A worm gearbox has a cover on both sides. Each holds an output bearing, keeps the oil in, and must let us move the shaft a few tenths of a millimetre toward the worm to take out backlash, without new parts.

Measure from the housing's face and the shaft's axis. The housing's 100 mm bore is centred 0.5 mm off that axis, square to the line toward the worm. Twelve M5 threads lie on a 120 mm circle about the bore. The tapered bearing, 75 mm outside and 20 mm wide, ends at the face; a 0.5 mm shim follows. A 45 × 65 × 8 mm shaft seal lies further out. An O-ring, 95.5 × 2.5 mm, seals the bore.

On the machine, this cover locates the gearbox. The ram's drive has a pocket for it, 136.1 mm in diameter and 15 mm deep. The carriage's drive has a like pocket, but 2 mm longer toward the rack, where an M6 set screw bears on the flange's rim to set the pinion's mesh. The bridge's drive has a 136.1 mm hole through a 25.4 mm plate. The bearing load reaches 17 kN. Number a year: 480.

An eccentric cover gives the adjustment. Its spigot and screw circle stand 0.5 mm off the bearing's axis. Turned on by one screw, 30°, it moves the shaft 0.25 mm toward the worm; two screws give 0.43 mm. Both covers are turned alike.

The 136 mm flange is concentric with the bearing, so it locates the output shaft truly in the machine's pocket or hole; in the longer pocket, the set screw does so toward the rack. It is 12 mm thick and stays clear of the pocket's floor.

The spigot is 99.97 mm in diameter and 20 mm long, with an O-ring groove. Inside, the 75 mm bore holds bearing and shim against a step; beyond this a 65 mm bore takes the seal flush with the outside. The bearing's outer ring is only 15.5 mm wide, so bearing pressure is 17,000 / (75 × 15.5) = 15 MPa, which 6061-T6 carries easily.

The cover is turned from bar, with the spigot cut in offset jaws. Counterbores sink the screw heads.

CAD program (FreeCAD, mm):

```python
"""Gear cover. Spigot and screws stand ECCENTRIC off the bearing: from this middle setting, both covers are turned on by a screw or two to take the backlash out of the worm."""

import math
import FreeCAD as App
import Part
from FreeCAD import Vector

ECCENTRIC = 0.5
CHAMBER_D = 100
COVER_D, COVER_FLANGE, COVER_CIRCLE, COVER_SCREWS = 136, 12, 120, 12
M5_CLEARANCE_D, M5_HEAD_D = 5.5, 8.5
CHAMFER = 0.5


def circle(d, count, z=0, start=0):
    return [Vector(d / 2 * math.cos(a), d / 2 * math.sin(a), z) for a in (math.radians(start + 360 * k / count) for k in range(count))]


def revolved(outline):
    """Revolves a closed (radius, z) outline about z."""
    points = [Vector(r, 0, z) for r, z in outline]
    face = Part.Face(Part.makePolygon(points + points[:1]))
    return face.revolve(Vector(0, 0, 0), Vector(0, 0, 1), 360)


OUT_BEARING = (45, 75, 20)
SHIM_T = 0.5
COVER_POINTS = [p + Vector(ECCENTRIC, 0, 0) for p in circle(COVER_CIRCLE, COVER_SCREWS, start=15)]

r = COVER_D / 2
cover = revolved([(0, 0), (r - CHAMFER, 0), (r, CHAMFER),
                  (r, COVER_FLANGE - CHAMFER), (r - CHAMFER, COVER_FLANGE), (0, COVER_FLANGE)])

# The spigot, with its groove, reaches 1 into the flange
r = (CHAMBER_D - 0.03) / 2
z0 = -OUT_BEARING[2]
groove_d, groove_z, groove_width = 96, -11, 3.3
spigot = revolved([(0, z0), (r - CHAMFER, z0), (r, z0 + CHAMFER),
                   (r, groove_z), (groove_d / 2, groove_z),
                   (groove_d / 2, groove_z + groove_width), (r, groove_z + groove_width),
                   (r, 1), (0, 1)])
spigot.translate(Vector(ECCENTRIC, 0, 0))

# Bearing seat and the smaller bore beyond its shoulder
seat_r, bore_r = OUT_BEARING[1] / 2, 65 / 2
bores = revolved([(0, z0), (seat_r + CHAMFER, z0), (seat_r, z0 + CHAMFER),
                  (seat_r, SHIM_T), (bore_r + CHAMFER, SHIM_T), (bore_r, SHIM_T + CHAMFER),
                  (bore_r, COVER_FLANGE - CHAMFER), (bore_r + CHAMFER, COVER_FLANGE), (0, COVER_FLANGE)])

# Counterbored screw holes
head_r, hole_r, sunk = (M5_HEAD_D + 1) / 2, M5_CLEARANCE_D / 2, 5.2
hole = revolved([(0, 0), (hole_r, 0), (hole_r, COVER_FLANGE - sunk),
                 (head_r, COVER_FLANGE - sunk), (head_r, COVER_FLANGE), (0, COVER_FLANGE)])
holes = [hole.translated(p) for p in COVER_POINTS]

result = cover.fuse(spigot).removeSplitter().cut([bores] + holes).removeSplitter()
Part.show(result)
```
